We need the arm that carries the hose guide of an air hose reel. Take the axle's centre as datum, x to the right and y up, with the arm pointing up and left. It lies flat against the back of the base plate, on four M8 bolts at 60 mm radius on the diagonals; their 13 mm nuts sit behind the arm. Users must be able to reset it in 45 degree steps, never straight down, without loosening the axle's nut and its 37 mm washer. An M8 nut also stands behind the base 100 mm below the axle.

The guide has a 90 mm wide flange, from x = -218 to -128, that lies on the arm's front face. Its three M5 screws are at (-185, 184), (-137, 184) and (-161, 161). Its roller at (-173, 199), 125 mm in front of the arm, takes 200 N straight down plus 200 N any way. No permanent bend, and keep it light. Workshop air, 20,000 a year.

The hard case is 200 N pulling the guide forward while another 200 N pulls it down. The arm is a flat stamping in S355, 3.42 mm thick and 92 mm wide along its shank. At the neck, 186 mm from the load, a flat section would see 200 x (186 + 0.71 x 125) / (92 x 3.42² / 6) = 306 MPa, still under 355.

By this sum the strength is enough, which a load test is to confirm, but a flat plate would be springy. Two embossed ribs, 4 mm high, run along the shank and make it more than three times as stiff without added mass. They stand out at the back, so the front stays flat for base and guide, and they leave 5 mm beside the bolt nut between them.

Eight 9 mm holes on the 60 mm radius give the 45 degree steps with four bolts. The 38 mm bore clears the axle's washer, so that joint stays tight. The end is cut square to back the guide's flange. Holes, ribs and outline come from one die, and black powder coat protects the steel.

The model, in CadQuery:

```python
"""Arm."""

from math import cos, radians, sin
import cadquery as cq

M5_HOLE = 5.5
M8_HOLE = 9
ARM_T, ARM_BORE, ARM_BOLT_R, ARM_ANGLE = 3.42, 38, 60, 135  # the bore clears the axle's washer, whose nut stays tight while the arm is reset
ARM_SIDE = [(72, -50, 5), (72, 50, 5), (50, 72, 5), (-22, 87, 30), (-132, 197, 3)]
ARM_OUTLINE = [*ARM_SIDE, (-218, 197, 3), (-218, 153, 8), *[(-y, -x, r) for x, y, r in ARM_SIDE[3::-1]]]
ARM_RIB, ARM_RIB_AT, ARM_RIB_OFFSET = (150, 7, 4), 130, 20
GUIDE_MOUNTS = [(-185, 184), (-137, 184), (-161, 161)]


def polar(r, angle, z=0):
    return cq.Vector(r * cos(radians(angle)), r * sin(radians(angle)), z)


def ring_of(r, count, start=0):
    """Evenly spaced points on a circle."""
    return [polar(r, start + 360 * k / count).toTuple()[:2] for k in range(count)]


ARM_HOLES = ring_of(ARM_BOLT_R, 8)
ARM_RIBS = [(polar(ARM_RIB_AT, ARM_ANGLE) + polar(s * ARM_RIB_OFFSET, ARM_ANGLE + 90)).toTuple()[:2] for s in (-1, 1)]


def plate(corners, thickness):
    """A plate through corners (x, y, radius)."""
    body = cq.Workplane("XY").polyline([c[:2] for c in corners]).close().extrude(thickness)
    for x, y, r in corners:
        body = body.edges(cq.selectors.NearestToPointSelector((x, y, thickness / 2))).fillet(r)
    return body


def emboss(length, width, height):
    """One face of a rib, standing on z = 0 along x, with walls at 45 degrees."""
    return cq.Workplane("XY").slot2D(length + 2 * height, width + 2 * height).extrude(height, taper=45)


arm = (
    plate(ARM_OUTLINE, ARM_T)
    .faces(">Z").workplane(origin=(0, 0, 0))
    .hole(ARM_BORE)
    .pushPoints(ARM_HOLES).hole(M8_HOLE)
    .pushPoints(GUIDE_MOUNTS).hole(M5_HOLE)
)

rib = emboss(*ARM_RIB).rotate((0, 0, 0), (1, 0, 0), 180).rotate((0, 0, 0), (0, 0, 1), ARM_ANGLE)
for x, y in ARM_RIBS:
    arm = arm.union(rib.translate((x, y, 0)))
for x, y in ARM_RIBS:
    arm = arm.cut(rib.translate((x, y, ARM_T)))

result = arm
```
